The water tank of a handheld misting fan is also its grip. It screws up against a round shoulder 40 mm across, the datum for all depths. The collar there has an outside thread, 35.2 mm over the crests and 33.6 mm at the root, with 2 mm pitch and three turns between 7 and 14 mm down. Above it an O-ring of 1.5 mm cord sits on a 34.2 mm diameter, under a flange 36.8 mm across whose underside is 4 mm down. Tubes within a 33.6 mm circle hang to 65.2 mm. The ring needs 10 to 30% squeeze, and closing may displace 0.5 ml at most. The user fills in 24 ml of tap water and must see the level. The foot stands in a well 39.0 mm across, widening 0.6° per side. We need 200,000 a year at low cost.

Low cost and a visible level point to clarified polypropylene, moulded in a polished cavity. Its thread, 0.8 mm deep on a 17 mm crest radius, strips off a plain core at 4.7% stretch, helped by flanks at 40° to the axis. SAN is clearer but would need an unscrewing core.

The mouth is 37.6 mm wide and the O-ring 37.2 mm, so it passes without touching, and air and spare water escape. Then a 45° seat wedges the ring into the corner under the flange. That corner holds a circle of 1.26 mm, so the cord is squeezed by 16%. The squeeze takes 0.4 mm of stroke and displaces about 0.4 ml.

The floor lies 66 mm down, 0.8 mm below the tubes. The wall is 2.1 mm with equal draft inside and out, and the foot comes to 38.6 mm. A step 0.3 mm thick on the back wall ends 26 mm above the floor: π × 17.35² × 26 is about 24.5 ml.

The model, in FreeCAD:

```python
"""Tank. Clear cup. Its mouth passes the O-ring without touching, so air and spare water leave until the seat closes."""

import math
import FreeCAD as App
import Part
from FreeCAD import Vector

LONG_DRAFT = 0.6
NECK_R = 20
TANK_L, TANK_FLOOR, MOUTH_R, TANK_BORE_R = 67.6, 1.6, 18.8, 17.85
FILL_H, FILL_ARC, FILL_T = -40, 30, 0.3  # a step in the tank's back wall marks the fill level
FLANGE_H = -4
ORING_ROOT_R = 17.1
GLAND = 2.15  # sides of the corner under the flange that the tank's 45 degree seat presses the O-ring into, in its last quarter turn
PITCH, TURNS, THREAD_DEPTH, THREAD_TIP, THREAD_H, THREAD_START = 2, 3, 0.8, 0.55, -13.4, 230
THREAD_RAMP, THREAD_LAG = 40, 1.05  # the bearing flanks' angle to the axis, by which the tank strips off its core, and the step between the two threads

ORIGIN, Z_AXIS = Vector(0, 0, 0), Vector(0, 0, 1)


def slope(degrees):
    return math.tan(math.radians(degrees))


def turned(points, arc=360):
    """A section of (radius, z) points revolved about z, centred on +x."""
    corners = [Vector(r, 0, h) for r, h in points]
    section = Part.Face(Part.makePolygon(corners + corners[:1]))
    ring = section.revolve(ORIGIN, Z_AXIS, arc)
    return ring.rotated(ORIGIN, Z_AXIS, -arc / 2 if arc < 360 else 90)


def round_edge(shape, centre, radius):
    """Fillet the edge whose centre is nearest to a point."""
    edge = min(shape.Edges, key=lambda e: e.CenterOfMass.distanceToPoint(centre))
    return shape.makeFillet(radius, [edge])


def thread(root_r, tip_r, start_h):
    """The turns of a bottle thread"""
    side, ramp = math.copysign(1, tip_r - root_r), THREAD_DEPTH / slope(THREAD_RAMP)
    sunk, crest, half = root_r - 0.1 * side, tip_r - 0.1 * side, side * THREAD_TIP / 2
    a = Vector(crest, 0, -half)
    b = Vector(sunk, 0, -half - 0.15 * side)
    c = Vector(sunk, 0, half + ramp * side)
    d = Vector(crest, 0, half)
    ridge = Part.Wire([
        Part.LineSegment(a, b).toShape(),
        Part.LineSegment(b, c).toShape(),
        Part.LineSegment(c, d).toShape(),
        Part.Arc(d, Vector(tip_r, 0, 0), a).toShape(),
    ])
    middle = Part.Face(ridge).CenterOfMass
    path = Part.makeHelix(PITCH, PITCH, middle.x)
    path.translate(Vector(0, 0, middle.z))
    turn = Part.Wire(path).makePipeShell([ridge], True, True).rotated(ORIGIN, Z_AXIS, THREAD_START)
    return [turn.translated(Vector(0, 0, start_h + k * PITCH)) for k in range(TURNS)]


lean, floor = slope(LONG_DRAFT), TANK_FLOOR - TANK_L
seat = [(r, FLANGE_H - GLAND + r - ORING_ROOT_R) for r in (MOUTH_R, TANK_BORE_R)]
foot_r, fill_r = [TANK_BORE_R + (h - seat[1][1]) * lean for h in (floor, FILL_H)]

tank = turned([(0, -TANK_L), (NECK_R - TANK_L * lean, -TANK_L), (NECK_R, 0), (MOUTH_R + 0.08, 0), *seat, (foot_r, floor), (0, floor)])
tank = round_edge(tank, Vector(0, 0, floor), 0.5)
tank = round_edge(tank, Vector(0, 0, -TANK_L), 1.5)

tank = tank.fuse(thread(TANK_BORE_R - 0.05, TANK_BORE_R - 0.05 - THREAD_DEPTH, THREAD_H + THREAD_LAG - PITCH))

fill = turned([(foot_r - FILL_T - 0.2, floor - 0.5), (foot_r + 0.5, floor - 0.5), (fill_r + 0.5, FILL_H), (fill_r - FILL_T, FILL_H)], FILL_ARC)
tank = tank.fuse(fill.rotated(ORIGIN, Z_AXIS, 90))

result = tank
Part.show(result)
```
